We need the frame through which insects enter a hanging trap, front and rear. It should attract them by sight and shelter the openings. Datum: centre of its underside.

A pan meets that face. Its pegs, 7 mm tall, stand at ±104 mm both ways, 5 mm thick at front left and rear right, seen from the front, and 3.2 mm on the other diagonal. Its half-openings, 116 mm wide with 30 mm end radii, continue upward here. Left and right, a sprung latch 26 mm wide slides up inside, outer face 104.5 mm from the axis. Its barb reaches 106.8 mm, from height 19 to 28.5 mm; a central pad 12.2 mm wide reaches 110.5 mm. The pan pulls 12 N.

The tier above rests at height 41 mm, outer face 107.7 mm. Each side has catch beads at ±72.5 mm, edge 109.4 mm out, 6 mm above its foot, leaning 25°. Guides 14 mm apart flank each bead and the side's middle.

Sun, spray, -10 to 55 °C; 2,000 a year.

Yellow ASA attracts many pests and stands sunlight. It is moulded with a 2.5 mm wall.

A ledge 224 mm square meets the pan. Its corner ears have countersunk holes with 0.5 mm of play round each peg, so a pan turned by 90° does not seat.

The entries are half-arches open at the foot, under visors that reach 126.5 mm from the axis. On the closed sides, the same visors shelter the latch slots. Each slot's sill is 18.85 mm up and laps the barb by 1.6 mm. A flared notch, 15 mm wide at the top, lets the thumb pad slide up and leaves about 4.5 mm of sill under each end of the barb. Only these slots need slides.

Eight hooks rise 12 mm over the rim and lap the beads by 1 mm. Each springs from a 5 mm bridge between two ribs. The channel behind it is open below, so the mould reaches the barb directly. A tab in the middle of each side guides the tier above.

The model, in CadQuery:

```python
"""Entry collar."""

from math import radians, tan
import cadquery as cq

CORNER = 81  # centres of the upright corners
DRAFT = 1
SLIM_DRAFT = 0.6
SHUT_OFF = 3  # where one half of a mould closes on the other
SIDES = (0, 90, 180, 270)
OPEN_SIDES = (90, 270)
BLIND_SIDES = (0, 180)
HOOK_AT = 72.5  # from the middle of a side
HOOK_H = 12  # over the rim
BARB = 1  # how far a barb laps its catch
BARB_BACK = 25  # degrees by which barb and catch lean off square
BARB_GAP = 0.2
PLAY = 0.3  # between a hook and its catch
PAN_HALF = 104.2
WINDOW_W, WINDOW_H = 116, 60
PEG_AT = CORNER + 23
PEG_D, KEY_D = 3.2, 5  # the pegs of one diagonal are thicker, so the pan seats only with its latches at the blind sides
PEG_PLAY = 0.5
PEG_LEAD = 1
EAR_T = 3
LATCH_Z = 19
LATCH_HEAD = 9.5
COLLAR_H = 41
COLLAR_HALF = 107.9
COLLAR_WALL = 2.5
LEDGE_HALF, LEDGE_T = 112, 2.5
COLLAR_EAR_R = 5
VISOR_OUT, VISOR_T = 126.5, 2
BLIND_HALF = 107.2  # the wall that closes the two side arches
CHANNEL_HALF, CHANNEL_FLOOR = 6.1, 106.9  # the channel under each hook
CHANNEL_RIB = 1.3
BRIDGE_Z, BRIDGE_T = 31, 5
COLLAR_HOOK_OUT = 111.5
TAB_HALF, TAB_IN, TAB_T, TAB_H, TAB_LEAD = 6.5, 108.1, 1.2, 8, 1
LATCH_SLOT_W, LATCH_SLOT_H, LATCH_GAP = 28, LATCH_HEAD + 1, 0.15
GRIP_WAY, GRIP_FLARE, WALL_LEAD = 15, 3, 1  # the notch up which a thumb pad slides, and the lead-in for its latch
BEAD_OUT, BEAD_H = 109.4, 6
PEGS = [((x * PEG_AT, y * PEG_AT), KEY_D if x == y else PEG_D) for x in (-1, 1) for y in (-1, 1)]


def lean(height, angle=DRAFT):
    return height * tan(radians(angle))


def turned(angles):
    return [cq.Location((0, 0, 0), (0, 0, 1), a) for a in angles]


HOOK_PLACES = [turn * cq.Location((0, s * HOOK_AT, 0)) for turn in turned(SIDES) for s in (-1, 1)]


def placed(part, places):
    """Copies of a part, one at each place."""
    return cq.Workplane().newObject([part.val().moved(place) for place in places])


def outline(half):
    """The plan of a tier."""
    plan = cq.Sketch().rect(2 * half, 2 * half).vertices().fillet(half - CORNER)
    return cq.Workplane("XY").placeSketch(plan)


def profile(points, plane="XZ", origin=(0, 0, 0)):
    return cq.Workplane(plane, origin=origin).polyline(points).close()


def fin(points, half, z, angle=DRAFT):
    """A rib, hook or tab on the +x side, from its (x, z) profile. It is 2 * half wide at height z and narrows upward."""
    low, high = min(p[1] for p in points) - 1, max(p[1] for p in points) + 1
    wide, narrow = half + lean(z - low, angle), half + lean(z - high, angle)
    front = profile([(-wide, low), (wide, low), (narrow, high), (-narrow, high)], "YZ").extrude(200, both=True)
    return profile(points).extrude(max(wide, narrow) + 1, both=True).intersect(front)


COLLAR_HOOK_IN = BEAD_OUT + PLAY
COLLAR_BARB_Z = COLLAR_H + BEAD_H + BARB_GAP - lean(PLAY, BARB_BACK)
COLLAR_BARB_TIP = (BEAD_OUT - BARB, COLLAR_BARB_Z + lean(PLAY + BARB, BARB_BACK))
COLLAR_HOOK_ROOT = BRIDGE_Z + BRIDGE_T
RIB_TOP = COLLAR_HOOK_OUT - lean(BRIDGE_Z, SLIM_DRAFT)
RIB_FRONT = [(RIB_TOP + lean(BRIDGE_Z, SHUT_OFF), 0), (RIB_TOP, BRIDGE_Z)]  # the ribs' front edges lean for the mould's shut-off


def arch(grow, start, end):
    """The upper half of an entry on the +x side, grown all round. Its ends lean by (x at the ledge, degrees)."""
    top = WINDOW_H
    side = profile([(start[0], 0), (end[0], 0), (end[0] + lean(top, end[1]), top), (start[0] + lean(top, start[1]), top)])
    return (
        cq.Workplane("YZ", origin=(CORNER, 0, 0))
        .slot2D(WINDOW_W + 2 * grow, WINDOW_H + 2 * grow)
        .extrude(VISOR_OUT)
        .intersect(side.extrude(WINDOW_W, both=True))
    )


def channel_fin(points):
    """As wide as the channel. Above the hook's root it tapers for the mould's shut-off"""
    return fin(points, CHANNEL_HALF, COLLAR_HOOK_ROOT, SLIM_DRAFT).intersect(fin(points, CHANNEL_HALF, COLLAR_HOOK_ROOT, SHUT_OFF))


def collar_channel():
    """The channel between two ribs, which runs up behind the hook to its barb."""
    floor = lambda z: CHANNEL_FLOOR + lean(z, SLIM_DRAFT)
    inner = COLLAR_HOOK_IN + lean(COLLAR_BARB_Z - BRIDGE_Z, SLIM_DRAFT)
    return channel_fin([(floor(0), 0), (LEDGE_HALF + 2, 0), (LEDGE_HALF, BRIDGE_Z), (inner, BRIDGE_Z), (COLLAR_HOOK_IN + lean(COLLAR_BARB_Z - COLLAR_H, SLIM_DRAFT), COLLAR_H), (floor(COLLAR_H), COLLAR_H)])


def collar_hook():
    top, tip = COLLAR_H + HOOK_H, COLLAR_BARB_TIP
    front = lambda z: COLLAR_HOOK_OUT - lean(z, SLIM_DRAFT)
    root_in = COLLAR_HOOK_IN + lean(COLLAR_BARB_Z - BRIDGE_Z, SLIM_DRAFT)
    frame = fin([(CHANNEL_FLOOR, 0), *RIB_FRONT, (front(COLLAR_HOOK_ROOT), COLLAR_HOOK_ROOT), (CHANNEL_FLOOR, COLLAR_HOOK_ROOT)], CHANNEL_HALF + CHANNEL_RIB, COLLAR_HOOK_ROOT, SLIM_DRAFT)
    arm = channel_fin([(root_in, BRIDGE_Z), (front(BRIDGE_Z), BRIDGE_Z), (front(tip[1] + 0.5), tip[1] + 0.5), (BEAD_OUT + 0.7, top), (BEAD_OUT + 0.1, top),
                       (tip[0], tip[1] + 0.7), tip, (COLLAR_HOOK_IN, COLLAR_BARB_Z)])
    return frame.union(arm)


def latch_slot():
    """The slot whose sill a latch of the pan catches on, under a side visor."""
    return (
        cq.Workplane("YZ", origin=(PAN_HALF - 2, 0, LATCH_Z - LATCH_GAP + LATCH_SLOT_H / 2))
        .rect(LATCH_SLOT_W, LATCH_SLOT_H)
        .extrude(8)
        .edges("|X")
        .fillet(1)
    )


def latch_way():
    """The flared notch below that slot, and the chamfer inside the wall that meets the latch's tip."""
    half, inside, top = GRIP_WAY / 2, COLLAR_HALF - COLLAR_WALL, LATCH_Z + 1
    side = [(half + GRIP_FLARE, 0), (half + lean(top), 2 * GRIP_FLARE), (half, top)]
    notch = profile([*side, *[(-y, z) for y, z in reversed(side)]], "YZ", (inside - 2, 0, 0)).extrude(8)
    return notch.union(fin([(inside - 1, 0), (inside + WALL_LEAD, 0), (inside - 1, 2 * (WALL_LEAD + 1))], LATCH_SLOT_W / 2 + GRIP_FLARE, 0))


def collar_tab():
    crown, top = WINDOW_H / 2 + VISOR_T / 2, COLLAR_H + TAB_H
    tab = fin([(CHANNEL_FLOOR, crown), (TAB_IN + TAB_T + 0.2, crown), (TAB_IN + TAB_T, top), (TAB_IN + 0.7, top), (TAB_IN + 0.1, top - 1.5), (TAB_IN, COLLAR_H), (CHANNEL_FLOOR, COLLAR_H)], TAB_HALF, top)
    side = [(TAB_HALF + TAB_LEAD, crown), (TAB_HALF + TAB_LEAD, top - 3 * TAB_LEAD), (TAB_HALF - TAB_LEAD, top)]
    return tab.intersect(profile([*side, *[(-y, z) for y, z in reversed(side)]], "YZ").extrude(VISOR_OUT, both=True))


def make_collar():
    collar = outline(COLLAR_HALF).extrude(COLLAR_H, taper=SLIM_DRAFT)
    # ledge, with an ear at each corner for a peg of the pan
    collar = collar.union(outline(LEDGE_HALF).extrude(LEDGE_T))
    for at, d in PEGS:
        r = d / 2 + PEG_PLAY
        lead_in = cq.Solid.makeCone(r + PEG_LEAD, r, PEG_LEAD).moved(cq.Location((*at, 0)))
        collar = (
            collar.union(cq.Workplane("XY").moveTo(*at).circle(COLLAR_EAR_R).extrude(EAR_T))
            .cut(cq.Workplane("XY").moveTo(*at).circle(r).extrude(EAR_T))
            .cut(cq.Workplane(obj=lead_in))
        )
    # a visor and a guide tab on each side
    collar = collar.union(placed(arch(VISOR_T, (CHANNEL_FLOOR, 0), (VISOR_OUT, -SHUT_OFF)), turned(SIDES)))
    collar = collar.union(placed(collar_tab(), turned(SIDES)))
    collar = collar.union(placed(collar_hook(), HOOK_PLACES))
    collar = collar.cut(placed(collar_channel(), HOOK_PLACES))
    collar = collar.cut(outline(COLLAR_HALF - COLLAR_WALL).extrude(COLLAR_H, taper=SLIM_DRAFT))
    collar = collar.cut(placed(arch(0, (PAN_HALF - 5, 0), (VISOR_OUT + 5, 0)), turned(OPEN_SIDES)))
    for tool in (arch(0, (BLIND_HALF, SLIM_DRAFT), (VISOR_OUT + 5, 0)), latch_slot(), latch_way()):
        collar = collar.cut(placed(tool, turned(BLIND_SIDES)))
    return collar


result = make_collar()
```
